This part closes the top of a press cylinder and passes its 750 kN, from oil at 302 bar, up into a frame pad 120 × 76 mm centred on the cylinder's axis; 120 are needed a year. Measured down from the pad, the barrel (228.6 mm outside, 181 mm bore at its mouth) ends at 84 mm and the piston's stroke at 96 mm. On the top face, a valve block of 120 × 220 mm sits 102 mm to one side, held by four M16 on 80 × 180 mm, with three 25 mm ports on a 96 mm radius at -33°, 0° and 33°, each sealed by a 34.5 × 3.53 mm O-ring; a hanger takes two M16, 100 mm to the other side and 56 mm apart.

Oil pushes over the whole bore while the pad holds only the middle, so the floor must not shear round the pad. At 60 mm thick it sees about 20 MPa there: 474 kN over a 392 mm edge. I turn the part from S355, which welds to the barrel, and mill the 330 × 236 mm head that carries valve block and hanger.

Below the floor it is a cup of 160 mm bore with a 16 mm corner radius. The skirt moves the weld away from the bending floor. A 12 mm spigot of 180.8 mm centres the barrel and backs the weld's root, and its end stops the piston. The skirt's edge is bevelled 15° for a weld through the wall.

The ports slant 35° inward, because straight holes on a 96 mm radius would miss the cup. Each O-ring lies in a 41.5 mm recess, 2.7 mm deep. The valve block's threads are 34 mm deep, since the oil lifts it with 123 kN.

The part in FreeCAD (millimetres):

```python
"""Cylinder cap. z runs up the cylinder's axis from the press's floor: the top face, which bears on the frame's pad, is z = 3470, and the valve block sits toward -x."""

import math
import FreeCAD as App
import Part
from FreeCAD import Vector

PITCH = {16: 2}  # ISO 261, coarse
TAP_DRILL = {16: 14}
INCH = 25.4
PLATE_76 = 76.2


def tan(angle):
    return math.tan(math.radians(angle))


def grid_of(xs, ys, z=0):
    return [Vector(x, y, z) for x in xs for y in ys]


def both(size, about=0):
    return (about - size / 2, about + size / 2)


def rod(diameter, z0, z1):
    return Part.makeCylinder(diameter / 2, z1 - z0, Vector(0, 0, z0))


def tapped(places, thread, depth):
    """Blind threads, with the tap drill's run-out and point below them."""
    core, end = TAP_DRILL[thread] / 2, depth + 3 * PITCH[thread]
    point = core / tan(59)
    hole = rod(thread, -depth, 0).multiFuse([
        rod(2 * core, -end, -depth),
        Part.makeCone(0, core, point, Vector(0, 0, -end - point)),
    ])
    return [hole.translated(place) for place in places]


HOOK_Z = 3470
HANGER_HOLES = 62
HANGER_CAP_SCREWS = grid_of((PLATE_76 / 2 + HANGER_HOLES,), both(56), HOOK_Z)
VALVE_X = -102
CYLINDER_D = 9 * INCH
CYLINDER_MOUTH = 181
CAP_HIGH = 96
CAP_PLATE = 58
CAP_FLOOR = 60
CAP_SPIGOT = 12
CAP_CUP = 160
WELD_ROOT = 2
SKIRT_BEVEL = 15
CAP_SIZE, CAP_STOP = (330, 236), HOOK_Z - CAP_HIGH
WELD_DEEP = (CYLINDER_D - CYLINDER_MOUTH) / 2 - WELD_ROOT
CAP_PORT_D = 25
CAP_PORT_SLANT = 35
PORT_RECESS = (41.5, 2.7)
PORT_RECESSES = [
    App.Placement(Vector(0, 0, 0), App.Rotation(Vector(0, 0, 1), angle))
    * App.Placement(Vector(-96, 0, HOOK_Z - PORT_RECESS[1]), App.Rotation())
    for angle in (-33, 0, 33)
]
CAP_PORTS = [
    place * App.Placement(Vector(0, 0, 0), App.Rotation(Vector(0, 1, 0), -CAP_PORT_SLANT))
    for place in PORT_RECESSES
]
VALVE_BLOCK_SCREWS = grid_of(both(80, VALVE_X), both(180), HOOK_Z)


def cylinder_cap_plate(low, high):
    length, width = CAP_SIZE
    plate = Part.makeBox(length, width, high - low, Vector(-length / 2, -width / 2, low))
    return plate.makeChamfer(8, [e for e in plate.Edges if e.BoundBox.ZLength > 1])


def cylinder_cap_blank():
    seam, spigot, radius, floor = CAP_STOP + CAP_SPIGOT, (CYLINDER_MOUTH - 0.2) / 2, CYLINDER_D / 2, HOOK_Z - CAP_FLOOR
    bevel = WELD_DEEP * tan(SKIRT_BEVEL)
    blank = cylinder_cap_plate(HOOK_Z - CAP_PLATE, HOOK_Z).multiFuse([
        Part.makeCone(spigot - 1, spigot, 1, Vector(0, 0, CAP_STOP)),
        rod(2 * spigot, CAP_STOP + 1, seam),
        Part.makeCone(radius - WELD_DEEP, radius, bevel, Vector(0, 0, seam)),
        rod(CYLINDER_D, seam + bevel, HOOK_Z),
    ]).removeSplitter()
    cup = rod(CAP_CUP, CAP_STOP, floor)
    rim = [e for e in cup.Edges if e.BoundBox.ZLength < 1 and e.CenterOfMass.z > floor - 1]
    return blank.cut(cup.makeFillet(16, rim))


def make_cylinder_cap():
    cap = cylinder_cap_blank()
    recess = rod(PORT_RECESS[0], 0, 20)
    port = rod(CAP_PORT_D, -CAP_HIGH, CAP_PORT_D)
    cutters = [recess.transformed(place.toMatrix()) for place in PORT_RECESSES]
    cutters += [port.transformed(place.toMatrix()) for place in CAP_PORTS]
    cutters += tapped(VALVE_BLOCK_SCREWS, 16, 34)
    cutters += tapped(HANGER_CAP_SCREWS, 16, 25)
    for cutter in cutters:
        cap = cap.cut(cutter)
    return cap.removeSplitter()


result = make_cylinder_cap()
Part.show(result)
```
